A wheel axle runs in two ball bearings 6007 (35 × 62 × 14). One end bolt clamps hub, bearings and axle collar together. Something must keep the two inner rings apart and pass the clamp force on.

- Distance between the facing sides of the inner rings: 44 mm
- Axle between them: 35 mm
- Inner rings: 44 mm outside diameter
- Fixed housing round them: 54 mm bore, with 44 mm between the outer rings' seats
- Clamp force: up to 40 kN
- It turns with the axle, in a closed and greased housing
- Needed: 300 a year

All of the clamp force passes through this ring, so its end faces decide. It is turned from S235 tube to 42 mm outside and 35.3 mm inside, which slides over the axle and stays within the inner rings' 44 mm. It therefore touches neither seals nor outer rings, and clears the housing by 6 mm.

The edges are broken by 0.5 mm. That leaves end faces from 36.3 to 41 mm. The bearings' own corners are rounded by up to 1.5 mm, so the inner rings may bear only from 38 mm outward. On those 186 mm², 40 kN gives 215 MPa, still below the steel's 235. The length is 44 mm, the same as the distance between the outer rings' seats. If the ring were shorter than that, tightening the bolt would load the balls sideways, and 40 kN alone presses it together by 0.02 mm. The drawings must therefore hold the ring to 44.02 to 44.05 mm, and the seats' distance to 43.97 to 44 mm. Both ends are faced square for the same reason.

CAD program (FreeCAD, mm):

```python
"""Axle spacer."""

import FreeCAD as App
import Part
from FreeCAD import Vector

BEARINGS = {6202: (15, 21.4, 35, 11), 6203: (17, 24.4, 40, 12), 6204: (20, 28.6, 47, 14), 6007: (35, 44, 62, 14)}  # bore, inner ring, outside, width
AXLE_D = 35
AXLE_BEARINGS_Z = (97, 155)


d = 42
bore = AXLE_D + 0.3
length = AXLE_BEARINGS_Z[1] - AXLE_BEARINGS_Z[0] - BEARINGS[6007][3]
edge = 0.5

ring = Part.makeCylinder(d / 2, length).cut(Part.makeCylinder(bore / 2, length + 2, Vector(0, 0, -1)))
ring = ring.makeChamfer(edge, [e for e in ring.Edges if isinstance(e.Curve, Part.Circle)])

result = ring
Part.show(result)
```
